A skid plate under a motorcycle hangs by one of its screws from the right-hand rail of the engine guard. This part gives that screw its thread and seat.

- The datum is the screw's axis: M6, horizontal, square to the rail and level with the rail's axis. It enters from the inboard side.
- The rail is a 25 mm steel tube with a 2.5 mm wall. It has a 6.6 mm hole behind the screw, so the tip may pass inside.
- The seat is flat and upright, 15 to 20 mm inboard of the rail's axis.
- The rail's rear end has a weld all round, 18 mm behind the datum; stay clear of it.
- Stones knock the skid plate, so the fixing to the rail should be long.
- There is no access for a nut. Salt and mud. 600 a year.

With no room for a nut, the thread must be in the part itself. A 4 mm S355 plate laid flat against the rail gives four turns of M6 x 1, and puts the seat 16.5 mm from the rail's axis.

The plate touches the round tube along a line, and its edges stand out above and below. That leaves a wedge on each side for a weld along the rail. The plate is 56 mm long, mostly ahead of the screw, because at the rear it must stop 16 mm behind the screw to stay 2 mm off the end weld. It is taller above the rail's axis than below.

The blank is laser cut with rounded corners. The thread is drilled and tapped only after welding, in line with the hole in the rail, so heat can't distort it. It is masked when the frame is powder coated.

CAD program (OpenSCAD, mm):

```openscad
/*
Rail lug. A flat seat on the right rail, welded along both sides and tapped for the skid plate's rear M6 screw.

The origin is 24 mm behind the screw's axis and level with it, on the face that touches the rail. x runs rearward, y up and z inboard.
*/

$fn = 96;

plate_t = 4;
lug_outline = [[-64, -15, 2], [-30, -18, 10], [-8, -12, 4], [-8, 16, 4], [-30, 27, 10], [-64, 25, 6]]; // x, y, radius
lug_hole = [-24, 0];
outline = lug_outline;
holes = [lug_hole];
hole_d = 6;
thickness = plate_t;
eps = 0.01;

function point(corner) = [corner[0], corner[1]];
function unit(v) = v / norm(v);

// Centre of the arc that touches both sides of corner i
function arc_centre(corners, i) =
    let (
        n = len(corners),
        p = point(corners[i]),
        u = unit(point(corners[(i + n - 1) % n]) - p),
        v = unit(point(corners[(i + 1) % n]) - p)
    )
    p + corners[i][2] * (u + v) / abs(cross(u, v));

// Convex polygon with a radius of its own at each corner
module rounded_polygon(corners) {
    hull()
        for (i = [0 : len(corners) - 1])
            translate(arc_centre(corners, i))
                circle(r = corners[i][2]);
}

difference() {
    linear_extrude(height = thickness)
        rounded_polygon(outline);

    for (hole = holes)
        translate([hole[0], hole[1], -eps])
            cylinder(d = hole_d, h = thickness + 2 * eps);
}
```
